This part closes the front of a robot elbow's gear room and carries the bearing on which the forearm rolls. Take the housing's front face as zero, forward positive. The housing has a 184 mm H7 bore and eight M5 threads on a 200 mm circle, the first at 15 degrees; angles run anticlockwise from the right, seen from the front. The crossed roller bearing, 165 mm outside and 22 mm wide, has its front face at -8, with ten M5 screws coming from behind on a 148 mm circle. A 110 mm shaft passes through and needs a 110 x 130 x 8 lip seal. The forearm's 144 mm root turns at +8, and outside it a lug sweeps from +12. The lug is stopped by a bought pin with an M8 stud, 86 mm from the axis at 225 degrees, with about 460 N. The forearm adds a tilting moment of about 80 N m at rest. Grease must stay in and dust out. 400 a year.

Bearing, seal and housing bore share one axis, so the part is turned, and the seats for bearing and seal are cut from the same side. 6061-T6 keeps weight off the elbow.

A 22 mm long spigot enters the housing with 0.12 mm of clearance. It holds 14 mm of the bearing's width, and the ten bearing screws reach 8.4 mm into its threads, 1.7 times their diameter. In front, a 6 mm flange of 224 mm diameter takes the housing screws and stays 2 mm behind the turning forearm. The seal's bore ends in a 2 mm lip that stops it from moving forward.

The M8 thread for the stop pin runs 10 mm deep, close to the spigot's outside. The O-ring groove therefore lies further back, behind the end of that hole, where the metal under it is whole. A rib 12 mm wide and 3 mm high stays on the front face, outside the forearm's root. The outside is painted.

The part in FreeCAD (millimetres):

```python
"""Roll plate. z points forward along the roll axis, and the housing's front face lies at z = 168."""

import math
import FreeCAD as App
import Part
from FreeCAD import Vector

STOCK = 3
LEAD_IN = 0.5
LARGE_SLIP = 0.12  # large pilots, and those in plastics
PITCH = {5: 0.8, 8: 1.25}
CLEAR = {5: 5.5}
RING_FRONT = 168
ROLL_PLATE_R = 112
ROLL_PLATE_T = 6
ROLL_ROOM = 184
ROLL_BEARING = (80, 165, 22)
ROLL_BEARING_X = 138
ROLL_FRONT_SEAL = (110, 130, 8)
FOREARM_LUG_ANGLE = 45
PLATE_RIB_ANGLE = -8
PLATE_RIB_FROM = 76
RIB_HALF = 6

ROLL_BEARING_FRONT = ROLL_BEARING_X + ROLL_BEARING[2]
ROLL_PLATE_BACK = 146
ROLL_PLATE_FACE = RING_FRONT + ROLL_PLATE_T
ROLL_SEAL_FLOOR = ROLL_PLATE_FACE - 2


def polar(radius, angle, z):
    return Vector(radius * math.cos(math.radians(angle)), radius * math.sin(math.radians(angle)), z)


def ring(pcd, count, z, start=0):
    return [polar(pcd / 2, start + 360 * k / count, z) for k in range(count)]


def turned(profile):
    """A profile of (radius, z) corners, revolved about z."""
    points = [Vector(r, 0, z) for r, z in profile]
    face = Part.Face(Part.makePolygon(points + points[:1]))
    return face.revolve(Vector(0, 0, 0), Vector(0, 0, 1), 360)


def lands(z, *steps):
    """Corners (radius, z) of a stepped face that starts at z; each step is a diameter and the z where it ends."""
    starts = [z] + [end for _, end in steps]
    return [(d / 2, height) for (d, end), start in zip(steps, starts) for height in (start, end)]


def section(outside, inside):
    """The corners of half a turned piece, with a lead-in on each square outer edge."""
    points, corners = [Vector(r, 0, z) for r, z in outside + inside[::-1]], []
    for k, point in enumerate(points):
        back, ahead = points[k - 1] - point, points[(k + 1) % len(points)] - point
        if ahead.cross(back).y < 0:
            corners += [point + back * (LEAD_IN / back.Length), point + ahead * (LEAD_IN / ahead.Length)]
        else:
            corners.append(point)
    return [(corner.x, corner.z) for corner in corners]


def drilled(points, d, depth, rotation=App.Rotation()):
    r = d / 2
    tool = turned([(0, 0), (r, 0), (r, -depth), (0, -depth - 0.36 * r)])
    return [tool.transformed(App.Placement(point, rotation).toMatrix()) for point in points]


def thread(points, size, depth, rotation=App.Rotation()):
    r, pitch = size / 2, PITCH[size]
    core, end = r - pitch / 2, -depth - 2 * pitch
    tool = turned([(0, 0), (r, 0), (r, -depth), (core, -depth), (core, end), (0, end - 0.36 * core)])
    return [tool.transformed(App.Placement(point, rotation).toMatrix()) for point in points]


FLIP = App.Rotation(Vector(1, 0, 0), 180)

piece = turned(section(
    lands(ROLL_PLATE_BACK, (ROLL_ROOM - LARGE_SLIP, RING_FRONT), (2 * ROLL_PLATE_R, ROLL_PLATE_FACE + STOCK)),
    lands(ROLL_PLATE_BACK, (ROLL_BEARING[1], ROLL_BEARING_FRONT), (ROLL_FRONT_SEAL[1], ROLL_SEAL_FLOOR),
          (ROLL_FRONT_SEAL[0] + 6, ROLL_PLATE_FACE + STOCK))))

# groove: floor diameter, from, to
floor, z0, z1 = ROLL_ROOM - 3.2, 155, 157.65
piece = piece.cut(turned([(floor / 2, z0), (floor / 2 + 2, z0), (floor / 2 + 2, z1), (floor / 2, z1)]))

# bearing screws, tapped from the bearing's seat
for tool in thread(ring(148, 10, ROLL_BEARING_FRONT), 5, 25 - 16.6 + 2 * PITCH[5], FLIP):
    piece = piece.cut(tool)

# clearance holes for the screws into the housing
for tool in drilled(ring(200, 8, RING_FRONT, 15), CLEAR[5], ROLL_PLATE_T + 1, FLIP):
    piece = piece.cut(tool)

# the front is faced, and the stock is left standing as a rib
facing = Part.makeBox(280, 240, 2 * STOCK, Vector(-140, -120, ROLL_PLATE_FACE))
rib = Part.makeBox(150 - PLATE_RIB_FROM, 2 * RIB_HALF, 2 * STOCK + 2,
                   Vector(PLATE_RIB_FROM, -RIB_HALF, ROLL_PLATE_FACE - 1))
facing = facing.cut(rib)
facing.rotate(Vector(0, 0, 0), Vector(0, 0, 1), PLATE_RIB_ANGLE)
piece = piece.cut(facing)

# roll pin
for tool in thread([polar(86, 180 + FOREARM_LUG_ANGLE, ROLL_PLATE_FACE)], 8, 10):
    piece = piece.cut(tool)

result = piece
Part.show(result)
```
